Behind the ear, each temple of a pair of rimless glasses needs a smooth end that won't dig in.

The spring it belongs to is titanium and stops 126 mm from the hinge. Take that end face as the datum. It is 1.8 mm wide and 1.0 mm thick, and from its middle a flat tang projects, 0.6 × 1.0 mm in section and 3 mm long.

Requirements:
- Bring the temple's length to 145 mm, within 3 mm.
- End blunt, at least 4 mm across, with no edge that catches hair.
- Continue the line of the spring without a step in width.
- Stay on for good. The head's side force acts 30 mm ahead of the joint, so only light pressure from the skin reaches it.
- Resist sweat and release no nickel.
- Add little weight: under 1 g.
- Fit left and right alike; 20,000 a year.

A round part fits either side and has no edges to catch, so I turn it from titanium grade 2 bar. That welds to the spring and is safe on skin.

It starts at 1.8 mm, the width of the spring's end, and widens over 18 mm to 3.6 mm. Above and below, its mouth stands 0.4 mm proud of the 1 mm spring, so the weld there has to be polished to a slope. A small collar then leads to a 4.8 mm knob with a domed end, comfortably over the 4 mm asked. The whole is 21 mm long, which makes the temple 147 mm.

The socket is 1.2 mm across, because the tang's diagonal is √(0.6² + 1.0²) = 1.17 mm. At 3.5 mm deep it leaves 0.5 mm beyond the tang, so the mouth seats on the end face for the weld. The wall there is only 0.3 mm, which is enough because the side force doesn't reach this joint. The socket is also 0.2 mm wider than the spring is thick, which leaves a slit of 0.1 mm above and below. The weld has to close it with titanium filler wire and build up the slope in the same wire, because grinding the 0.4 mm step off the mouth would cut through the wall.

The socket is bored first, and the parting blade forms the dome as it cuts the tip off. The weight is about 0.6 g.

The part in FreeCAD (millimetres):

```python
"""Temple tip."""

import math

import FreeCAD as App
import Part
from FreeCAD import Vector

MOUTH_D, CONE_L, CONE_D, KNOB_D, KNOB_L = 1.8, 18, 3.6, 4.8, 3
SOCKET_D = 1.2
SOCKET_L = 3.5

collar = (KNOB_D - CONE_D) / 2
rim, end = Vector(KNOB_D / 2, 0, CONE_L + collar), Vector(0, 0, CONE_L + KNOB_L)
collar_mid = Vector(
    CONE_D / 2 + collar * math.sqrt(0.5),
    0,
    CONE_L + collar * (1 - math.sqrt(0.5)),
)
knob_mid = Vector(
    KNOB_D / 2 * math.sqrt(0.5),
    0,
    CONE_L + collar + KNOB_D / 2 * math.sqrt(0.5),
)
cone_top = Vector(CONE_D / 2, 0, CONE_L)

sides = Part.makePolygon([
    end,
    Vector(0, 0, SOCKET_L),
    Vector(SOCKET_D / 2, 0, SOCKET_L),
    Vector(SOCKET_D / 2, 0, 0),
    Vector(MOUTH_D / 2, 0, 0),
    cone_top,
])
profile = Part.Wire(sides.Edges + [
    Part.Arc(cone_top, collar_mid, rim).toShape(),
    Part.Arc(rim, knob_mid, end).toShape(),
])

result = Part.Face(profile).revolve(Vector(0, 0, 0), Vector(0, 0, 1), 360)
Part.show(result)
```
